Design the upper skin of a drone's aileron. It continues the wing's upper surface, which is flat there, from the hinge line to the trailing edge 40.7 mm behind. The wing's opening is 502.4 long, and the fixed skin, 0.8 thick, ends 0.5 ahead of the hinge line. A flexible strip 18 wide and 0.3 thick lies under both skins, centred on that line, and is the hinge. The aileron swings 20° each way, and carries about 8 N of air load at 25 m/s, which a core and a lower skin share. It stands in the sun and must stay flush with the wing, whose fixed skin is kept from growing by carbon strips inside. Every aircraft has two, or 300 a year.

Since the wing is flat behind the hinge, this skin needs no forming. It is a rectangle cut on the laser from ABS sheet and painted. The sheet is 0.8 mm, like the fixed skin, so that both lie flush on the same hinge strip.

It is 500 mm long, which leaves 1.2 mm at each end of the opening. The carbon strips hold the opening's length in the sun, but not this skin's: warmed by 40 °C, it would grow by 500 × 0.00009 × 40 = 1.8 mm if it were free. That is 0.9 mm at each end, so it still clears. It starts 0.5 mm behind the hinge line, so the strip has 1 mm of free width in which to bend. When the aileron swings up by 20°, the skin's upper edge lies 0.95 mm above the bend and moves forward by 0.95 × sin 20° = 0.3 mm, so the edges do not meet. From there it runs 40.2 mm back to the trailing edge.

The strip overlaps it by 8.5 mm, which gives a wide bond for an air load of 8 N. The sun loads it far more, since the strip ties this skin's front edge to the fixed skin. Held back entirely, the skin would push with 0.00009 × 40 × 2200 N/mm² × 0.8 × 40.2 mm² = 250 N. If that passed through the last 50 mm at each end, the glue would bear 250 / (50 × 8.5) = 0.6 N/mm², which a structural glue for ABS can carry. But the strip holds only the front edge, so the aileron may bow. Whether it stays flush is still open: it must be tried on its wing, warmed by 40 °C. If it bows, both its skins need carbon strips inside, like the wing's. Stiffness comes from the core below, so the skin has no ribs of its own.

The part in FreeCAD (millimetres):

```python
"""Aileron top."""

import FreeCAD as App
import Part
from FreeCAD import Vector

WING_WALL = 0.8
FLAP_LENGTH = 500
FLAP_CHORD = 40.6577  # along the upper skin, from the hinge line to the trailing edge
FLAP_GAP = 0.5


def strip(length, front, back, thickness):
    return Part.makeBox(length, back - front, thickness, Vector(-length / 2, front, -thickness / 2))


result = strip(FLAP_LENGTH, FLAP_GAP, FLAP_CHORD, WING_WALL)
Part.show(result)
```
